This is the fixed body of a vertical ball-screw axis that carries a 10 kg tool. We need 200 a year, for a dry hall. Sizes in mm are from the lower end, the back face and the centre plane.

- Back: six M5 screws into a plate at 62, 165 and 290, ±15; 5 mm dowels on centre at 110 and 260.
- Two 12 mm rails, 445 long, from 14 up, at ±29.5, undersides 10 from the back; M3 at 25 pitch. One sets the direction.
- Lower bearing block: M4 at 6, ±28; dowels at 6, ±36.5.
- Drive housing: M4 at 477.5 and 507.5, ±37; dowels at 492.5. From 461.5 up, its 59 wide body reaches 4.5 from the back.
- A motor plate starts at 528.5.
- Behind: cable clamp, M4 at 352, ±18; sensor junction, M3 at 420.5 and 439.5, 14 towards the sensors.
- Carriage wings pass 43.5 from the back, ±43 to ±52; its belly passes at 10.5, ±13.
- Foot plate: M3 at ±43.5, 5 high, and ±48, 37 high.
- Three adjustable side sensors on M3 nuts, with leads.
- A runaway onto the lower stop: about 9 kN, estimated.

Nearly everything here runs the full length, so the body is a 6063-T6 extrusion, 102 mm wide and 528 mm long, sawn, milled and anodised. The section includes a T-groove on each side for the sensors' square nuts and a channel for their leads.

Rails need truer seats than an extrusion gives. The back has 1 mm of stock and the seats 0.5 mm; both seats are milled in one set-up. One rail lies against a shoulder. The other shoulder is cut back 0.3 mm, so that rail can be set parallel.

The floor is 8 mm thick. Its M5 counterbores are 4 mm deep, so the 5 mm heads stand 1 mm proud and pass 1.5 mm under the carriage's belly. The side walls end at 42 mm, 1.5 mm below the wings. A pocket down to 3.5 mm clears the drive housing by 1 mm.

Two M3 threads in the side walls let the foot plate share a blow on the lower stop. That joint is still to be tested.

CAD program (CadQuery, mm):

```python
"""Z profile, drawn lying on its back: x runs up from the lower end, y across with the sensors at -y, z forward from the back face.

The X and Y sizes belong to the machine's other two axes and don't shape this part.
"""

import math
import cadquery as cq

PITCH = {3: 0.5, 4: 0.7, 5: 0.8, 6: 1, 8: 1.25}
TAP_DRILL = {3: 2.5, 4: 3.3, 5: 4.2, 6: 5, 8: 6.8}
CLEARANCE = {3: 3.4, 4: 4.5, 5: 5.5, 6: 6.6, 8: 9}
COUNTERBORE = {3: 6, 4: 8, 5: 9.5, 6: 11, 8: 14.5}
DRILL_POINT = 140
LEAD_IN = 0.4
SLIP = 0.02  # added to the width of the second dowel's slot
PIN_PRESS = 0.02
DOWEL_D, DOWEL_LENGTH, DOWEL_SLOT = 5, 12, 2
RAIL_W, RAIL_PITCH, RAIL_SCREW = 12, 25, 3
COUPLING_LENGTH, LOCK_NUT_T, SPACER_T, BEARING_T = 35, 8, 5, 8
COUPLING_SETBACK = 13  # from the motor's face
LOCK_NUT_GAP = 2
RETAINER_SPIGOT = 3
BUFFER_LENGTH, BUFFER_GAP = 10, 6.5
SENSOR_HOLES = 19
GROOVE_MOUTH, GROOVE_LIP, GROOVE_WIDE, GROOVE_DEEP = 3.3, 1.5, 5.9, 4.1  # T-slot for DIN 562 M3 nuts
# three sensor leads lie behind a tight, flush strip
LEAD_Z, LEAD_WIDE, LEAD_DEEP, LEAD_STRIP, LEAD_BARB = 3, 8.1, 4, 1.2, 0.45
RIB, SEAT_STOCK, SEAT_MARGIN = 2, 0.5, 1.5
CUTTER_CORNER = 6.5

length, width = 528, 102
wall_top, wall_lip, groove = 39, (49, 42), 19.5
motor_face, plate = 543.5, 15
centre, travel, body_end = 372, 23, 50
wall, floor, channel, seat, pocket = 6, 8, 21, 10, (30.5, 3.5)
rail_y, rail_span = 29.5, (14, 459)
cap_screws = (43.5, 5)
foot_screw, end_screws, end_dowels = 4, (6, 28), (6, 36.5)
housing_y, housing_rows = 37, (-51, -21)
MOUNT_X, MOUNT_Y, MOUNT_SINK, MOUNT_DOWELS = (62, 165, 290), 15, 4, (110, 260)
STOP_SCREW = ((width - wall) / 2, 37)  # ties the foot plate to each side wall, beside the lower buffers
CLAMP_X, CLAMP_SCREWS = 352, 18
JUNCTION_AT = (430, -14)

# Where the parts of the drive begin, worked back from the motor's face.
housing = motor_face - plate
coupling = motor_face - COUPLING_SETBACK - COUPLING_LENGTH
lock_nut = coupling - LOCK_NUT_GAP - LOCK_NUT_T
bearings = lock_nut - SPACER_T - 2 * BEARING_T
nose = bearings - RETAINER_SPIGOT
stop = max(nose, centre + body_end + travel + BUFFER_GAP + BUFFER_LENGTH)

half = width / 2
inner = half - wall
rail_shoulder = rail_y - RAIL_W / 2


def pairs(xs, y):
    return [(x, side * y) for x in xs for side in (-1, 1)]


def drill_tip(d):
    return d / 2 / math.tan(math.radians(DRILL_POINT / 2))


def rail_screws():
    start, end = rail_span
    count = int((end - start - 12) // RAIL_PITCH)
    return [(start + end - count * RAIL_PITCH) / 2 + k * RAIL_PITCH for k in range(count + 1)]


# The extrusion, with stock on the rail seats and their shoulders; a third number rounds that corner.
rib = rail_shoulder + SEAT_STOCK
outline = [(half, 0), (half, wall_top, 1), (*wall_lip, 1), (inner, wall_lip[1], 0.5), (inner, seat + SEAT_STOCK, 1),
           (rib, seat + SEAT_STOCK), (rib, seat + RIB), (channel, seat + RIB, 0.5), (channel, floor, 0.5)]
part = (
    cq.Workplane("YZ")
    .polyline([p[:2] for p in outline] + [(-p[0], p[1]) for p in reversed(outline)])
    .close()
    .extrude(length)
)
for radius in (1, 0.5):
    corners = [p[:2] for p in outline if p[2:] == (radius,)]
    part = (
        part.edges("|X")
        .filter(lambda e: any(math.dist((abs(e.Center().y), e.Center().z), c) < 0.01 for c in corners))
        .fillet(radius)
    )

# T-slots in both sides
t_slot = (
    cq.Workplane("YZ")
    .polyline([
        (half, groove - GROOVE_MOUTH / 2),
        (half, groove + GROOVE_MOUTH / 2),
        (half - GROOVE_LIP, groove + GROOVE_MOUTH / 2),
        (half - GROOVE_LIP, groove + GROOVE_WIDE / 2),
        (half - GROOVE_DEEP, groove + GROOVE_WIDE / 2),
        (half - GROOVE_DEEP, groove - GROOVE_WIDE / 2),
        (half - GROOVE_LIP, groove - GROOVE_WIDE / 2),
        (half - GROOVE_LIP, groove - GROOVE_MOUTH / 2),
    ])
    .close()
    .extrude(length)
    .edges("|X and <Y")
    .fillet(0.5)
)
part = part.cut(t_slot).cut(t_slot.mirror("XZ"))

# The lead channel, with the strip's dovetail in its mouth
low, high = LEAD_Z, LEAD_Z + LEAD_WIDE
lead_way = (
    cq.Workplane("YZ")
    .polyline([
        (-half, low),
        (-half + LEAD_STRIP, low - LEAD_BARB),
        (-half + LEAD_STRIP, low),
        (-half + LEAD_DEEP, low),
        (-half + LEAD_DEEP, high),
        (-half + LEAD_STRIP, high),
        (-half + LEAD_STRIP, high + LEAD_BARB),
        (-half, high),
    ])
    .close()
    .extrude(length)
    .edges("|X and >Y")
    .fillet(1)
)
part = part.cut(lead_way)

# The rail on the sensor side lies against its shoulder; the other is set parallel to it.
for side, relief in ((-1, 0), (1, 0.3)):
    near, far = rail_shoulder - relief, inner - SEAT_MARGIN
    part = part.cut(
        cq.Workplane("XY")
        .box(length, far - near, RIB, centered=(False, True, False))
        .translate((0, side * (near + far) / 2, seat))
    )

# Pocket for the drive
part = part.cut(
    cq.Workplane("XY")
    .box(length, 2 * pocket[0], seat + RIB, centered=(False, True, False))
    .edges("|Z and <X")
    .fillet(CUTTER_CORNER)
    .translate((stop - CUTTER_CORNER, 0, pocket[1]))
)

# Threads in the rail seats: rails, end block and drive housing
on_seat = cq.Workplane("XY", origin=(0, 0, seat))
rows = [housing + x for x in housing_rows]
part = (
    part.copyWorkplane(on_seat)
    .pushPoints(pairs(rail_screws(), rail_y))
    .hole(RAIL_SCREW)
    .copyWorkplane(on_seat)
    .pushPoints(pairs([end_screws[0]], end_screws[1]) + pairs(rows, housing_y))
    .hole(foot_screw)
)

# Reamed holes for the dowels of the end block and the drive housing
ream = DOWEL_D - PIN_PRESS
drill = round(ream - 0.2, 1)
depth = DOWEL_LENGTH / 2
dowel_hole = (
    cq.Workplane("XZ")
    .polyline([
        (0, 0),
        (ream / 2 + LEAD_IN, 0),
        (ream / 2, -LEAD_IN),
        (ream / 2, -depth),
        (drill / 2, -depth),
        (drill / 2, -depth - 1),
        (0, -depth - 1 - drill_tip(drill)),
    ])
    .close()
    .revolve(360, (0, 0), (0, 1))
)
for x, y in pairs([end_dowels[0]], end_dowels[1]) + pairs([sum(rows) / 2], housing_y):
    part = part.cut(dowel_hole.translate((x, y, seat)))

# M3 threads in the lower end, for the cap and the foot plate
drill, depth = TAP_DRILL[3], 9
drilled = depth + 3 * PITCH[3]
end_thread = (
    cq.Workplane("XY")
    .polyline([
        (0, 0),
        (0, 3 / 2),
        (depth, 3 / 2),
        (depth, drill / 2),
        (drilled, drill / 2),
        (drilled + drill_tip(drill), 0),
    ])
    .close()
    .revolve(360, (0, 0), (1, 0))
)
for y, z in (cap_screws, STOP_SCREW):
    for side in (-1, 1):
        part = part.cut(end_thread.translate((0, side * y, z)))

# Holes in the floor: mounting screws, lead clamp and junction
on_floor = cq.Workplane("XY", origin=(0, 0, floor))
part = (
    part.copyWorkplane(on_floor)
    .pushPoints(pairs(MOUNT_X, MOUNT_Y))
    .cboreHole(CLEARANCE[5], COUNTERBORE[5], MOUNT_SINK)
    .copyWorkplane(on_floor)
    .pushPoints(pairs([CLAMP_X], CLAMP_SCREWS))
    .hole(4)
    .copyWorkplane(on_floor)
    .pushPoints([(JUNCTION_AT[0] + s * SENSOR_HOLES / 2, JUNCTION_AT[1]) for s in (-1, 1)])
    .hole(3)
)

# A reamed hole for the first dowel of a pair, and for the second a slot that points to it.
part = (
    part.copyWorkplane(on_floor)
    .pushPoints([(MOUNT_DOWELS[0], 0)])
    .hole(DOWEL_D)
    .copyWorkplane(on_floor)
    .pushPoints([(MOUNT_DOWELS[1], 0)])
    .slot2D(DOWEL_SLOT + DOWEL_D + SLIP, DOWEL_D + SLIP)
    .cutBlind(-floor)
    .edges(cq.selectors.BoxSelector(
        (MOUNT_DOWELS[0] - DOWEL_D, -4, floor - 0.1),
        (MOUNT_DOWELS[1] + DOWEL_D, 4, floor + 0.1),
    ))
    .chamfer(LEAD_IN)
)

result = part
```
